This is the floor of a small guarded quadcopter's frame. Datum: frame centre, x toward the tail, sizes in mm.

- Four propeller guards stand on it, with axes at (±32.1, ±38.3). Keep their mouths, radius 28.8, open, except right at the screws and bosses.
- Each guard takes M2 screws at (±44.5, ±11.3) and (±3.4, ±45.7), and has spare screw bosses at (±22.0, ±10.4) and (±6.4, ±23.5).
- Controller screws, M2: (±18.0, 0) and (0, ±18.0).
- A light board lies against the underside. Its sockets and a USB plug come up through the floor, within 15 of the centre in x and y.
- Camera mount screws, M2: (-27.3, ±5.4). Tail post screws, M2: (46, ±6.2).
- Loads: 1.5 N of lift from each guard; 15 N sideways in a crash, 9.4 above the camera mount's seat.
- The guards hold a second plate 19.5 higher.
- Insulating, as bare electronics sit close by.
- 3,000 a year.

The floor is a flat sheet full of holes beside live boards, so I rout it from 1 mm woven glass-epoxy without copper. The second plate 19.5 mm above gives the frame its bending depth, so 1 mm is enough here.

The outline is four horns between the guards, cut back to a radius of 28.8 mm so that the mouths stay open. Each hole at the rim gets an ear of 2.3 mm radius around its 2.2 mm bore, which leaves 1.2 mm of sheet and reaches 1.4 mm into the mouth. Inside corners are rounded for the router.

An eight-sided opening, 30 mm across, passes the sockets and the USB plug. It leaves 1.9 mm of sheet beside each controller hole. The camera knock makes 15 x 9.4 = 141 N mm, or 13 N at each of two screws 10.8 mm apart.

Windows in the nose and side horns save mass. The nose has no slots for the camera mount, which its two screws hold alone: a pair of 4.6 x 1.6 mm at (-42, ±7.3) would serve no part and leave only 1.3 mm of sheet to the nose's edge.

The part in build123d (millimetres):

```python
"""Lower plate."""

from math import atan2, cos, hypot, radians, sin
from build123d import *

def polar(radius, angle):
    return radius * cos(radians(angle)), radius * sin(radians(angle))


WHEELBASE = 100
DIAGONAL = 50  # degrees from the x axis
CAGE_ANGLES = (DIAGONAL, 180 - DIAGONAL, 180 + DIAGONAL, -DIAGONAL)
ROTORS = [polar(WHEELBASE / 2, angle) for angle in CAGE_ANGLES]
CARBON = 1  # thickness of the sheet, which is glass-epoxy despite the name
CLEAR = 2.2
BOSS_R = 29.7
LUG_ANGLE, SPARE_ANGLE = 115.5, 160  # the screwed pair of bosses and the spare pair


def boss_place(angle):
    """Where a boss of the first guard lies in the frame."""
    x, y = polar(BOSS_R, DIAGONAL + angle)
    return ROTORS[0][0] + x, ROTORS[0][1] + y


def both_sides(*points):
    return [(x, side * y) for x, y in points for side in (1, -1)]


def all_round(*points):
    return [(end * x, y) for x, y in both_sides(*points) for end in (1, -1)]


def symmetric(half):
    """Closes half an outline with its mirror image about the x axis."""
    return half + [(x, -y, *radius) for x, y, *radius in reversed(half) if y]


WIDE_LUG, NARROW_LUG = boss_place(-LUG_ANGLE), boss_place(LUG_ANGLE)
LUGS = all_round(WIDE_LUG, NARROW_LUG)
SPARE_LUGS = all_round(boss_place(SPARE_ANGLE), boss_place(-SPARE_ANGLE))
EDGE_R, EAR_R, CORNER = 28.8, 2.3, 0.8
HORN_END = 46.3
TAIL_FOOT = (46, 6.2)
LOWER_NOSE = [(-46.6, 6.6, 2), (-42.4, 4.4, 2)]
LOWER_REAR, LOWER_REAR_W, LOWER_REAR_R = 39.5, 10, 4
LIGHT_OPENING = all_round((15, 8), (8, 15))
LOWER_WINDOWS = [
    [(-38.5, 1.5, CORNER), (-30, 1.5, CORNER), (-31.5, 5.2, CORNER), (-37, 5.2, CORNER)],
    [(-3.2, 23, CORNER), (3.2, 23, CORNER), (1, 36, CORNER), (-1, 36, CORNER)],
]
STACK = 25.5
STACK_HOLES = [polar(hypot(STACK, STACK) / 2, angle) for angle in range(0, 360, 90)]
FORK_SCREW = (-27.3, 5.4)


def outline(corners, plane=Plane.XY):
    """A polygon whose corners (x, y, radius) are rounded."""
    with BuildSketch(plane) as sketch:
        Polygon(*[corner[:2] for corner in corners], align=None)
        for x, y, *radius in corners:
            if radius:
                fillet(sketch.vertices().sort_by_distance((x, y, 0))[0], radius[0])
    face = sketch.sketch.face()
    return Sketch([face if face.normal_at().dot(plane.z_dir) > 0 else -face])


def flipped(corners):
    return [(x, -y, *radius) for x, y, *radius in reversed(corners)]


def plate_blank(nose, tail, post):
    """Four horns between the guards, with an ear round each hole at the rim."""
    (wide_x, wide_y), (narrow_x, narrow_y) = WIDE_LUG, NARROW_LUG
    holes = LUGS + SPARE_LUGS + both_sides(post)
    with BuildSketch() as blank:
        add(outline(symmetric([*tail, (wide_x, wide_y), (narrow_x, narrow_y), (narrow_x, HORN_END), (-narrow_x, HORN_END), (-narrow_x, narrow_y), (-wide_x, wide_y), *nose])))
        with Locations(ROTORS):
            Circle(EDGE_R, mode=Mode.SUBTRACT)
        with Locations(holes):
            Circle(EAR_R)
        # The router leaves every inside corner round
        offset(amount=CORNER)
        offset(amount=-CORNER)
        with Locations(holes):
            Circle(CLEAR / 2, mode=Mode.SUBTRACT)
    return blank.sketch


nose = [(LOWER_NOSE[0][0], WIDE_LUG[1]), *LOWER_NOSE]
tail = [(LOWER_REAR, LOWER_REAR_W / 2, LOWER_REAR_R), (TAIL_FOOT[0], LOWER_REAR_W / 2), (TAIL_FOOT[0], WIDE_LUG[1])]
with BuildPart() as plate:
    with BuildSketch():
        add(plate_blank(nose, tail, TAIL_FOOT))
        add(outline([(x, y, 2) for x, y in sorted(LIGHT_OPENING, key=lambda p: atan2(p[1], p[0]))]), mode=Mode.SUBTRACT)
        for window in [*LOWER_WINDOWS, *map(flipped, LOWER_WINDOWS)]:
            add(outline(window), mode=Mode.SUBTRACT)
        with Locations(STACK_HOLES + both_sides(FORK_SCREW)):
            Circle(CLEAR / 2, mode=Mode.SUBTRACT)
    extrude(amount=CARBON)

result = plate.part
```
